Fingers must stay out of a line winch that hangs near a child's head, and the line must leave through one fixed point. One part should do both.

From the drum's axis: two side plates, each 8 mm thick, have round lower ends of 36.5 mm radius and straight sides above. Their outer faces are 56.4 mm apart. Each has an M3 thread in the middle of both side edges, 36 mm above the axis. At 42 mm above the axis the plates widen by 1.5 mm a side.

A ceramic eyelet with a 10 mm body goes at the lowest point, midway between the plates. The line, at up to 180 N, bends there and loads it with about 220 N, mostly sideways along the rim. Thirty a year; visible, so it should look finished.

The guard closes the rim from one plate to the other, so it is a single U of sheet laid on the plates' edges. 5052-H32, 1.5 mm thick, rolls to the 36.5 mm radius without cracking, and its thickness ends flush with the plates' wider tops.

It starts as a flat strip, 56.4 mm wide and about 200 mm long, with all holes cut before rolling. The legs stop 0.5 mm short of the step, which leaves room for paint and rolling error.

A 10.2 mm hole in the middle takes the eyelet, which is glued in. Its load runs mainly in the plane of the sheet, where thin metal is stiff, and goes to four M3 screws. Their 3.4 mm holes lie 5.5 mm from the ends. They don't share it evenly: about 200 N along the rim hang on the two screws of the leg that is pulled tight, 100 N each, and some 80 N across the band, 74 mm below the screws, add 60 N to one of them. Those 160 N press on the edge of its hole with 36 MPa, far below the sheet's yield.

Paint goes on last, over tumbled edges.

The model, in CadQuery:

```python
"""Winch guard. Origin: on the drum's axis, midway between the side plates; z runs along the axis, and +y is up."""

import cadquery as cq

LEFT, RIGHT = 1, -1
HANDS = (LEFT, RIGHT)
CLEARANCE = {2: 2.4, 2.5: 2.9, 3: 3.4, 4: 4.5, 5: 5.5, 6: 6.6, 8: 9}
RAIL = 40
CHEEK_R = 36.5
CHEEK_T = 8
CHEEK_PAD_Y = 42
FORK = RAIL + 0.4
GUARD_T, GUARD_SCREW_Y, EYELET = 1.5, 36, (5, 10, 14)  # eyelet: bore, body, flange

GEAR_Z = FORK / 2 + CHEEK_T
GUARD_W = 2 * GEAR_Z
GUARD_R = CHEEK_R + GUARD_T
GUARD_TOP = CHEEK_PAD_Y - 0.5
GUARD_SCREWS = [(GUARD_SCREW_Y, side * (GEAR_Z - CHEEK_T / 2)) for side in HANDS]

# The U-shaped band
guard = (
    cq.Workplane("XY")
    .moveTo(-GUARD_R, GUARD_TOP)
    .lineTo(-GUARD_R, 0)
    .threePointArc((0, -GUARD_R), (GUARD_R, 0))
    .lineTo(GUARD_R, GUARD_TOP)
    .lineTo(CHEEK_R, GUARD_TOP)
    .lineTo(CHEEK_R, 0)
    .threePointArc((0, -CHEEK_R), (-CHEEK_R, 0))
    .lineTo(-CHEEK_R, GUARD_TOP)
    .close()
    .extrude(GUARD_W / 2, both=True)
)

# Screw holes through both legs
screws = (
    cq.Workplane("YZ")
    .pushPoints(GUARD_SCREWS)
    .circle(CLEARANCE[3] / 2)
    .extrude(GUARD_R + GUARD_T, both=True)
)

# Eyelet hole at the bottom of the curve
eyelet = cq.Workplane("XZ").circle((EYELET[1] + 0.2) / 2).extrude(GUARD_R + GUARD_T)

result = guard.cut(screws).cut(eyelet)
```
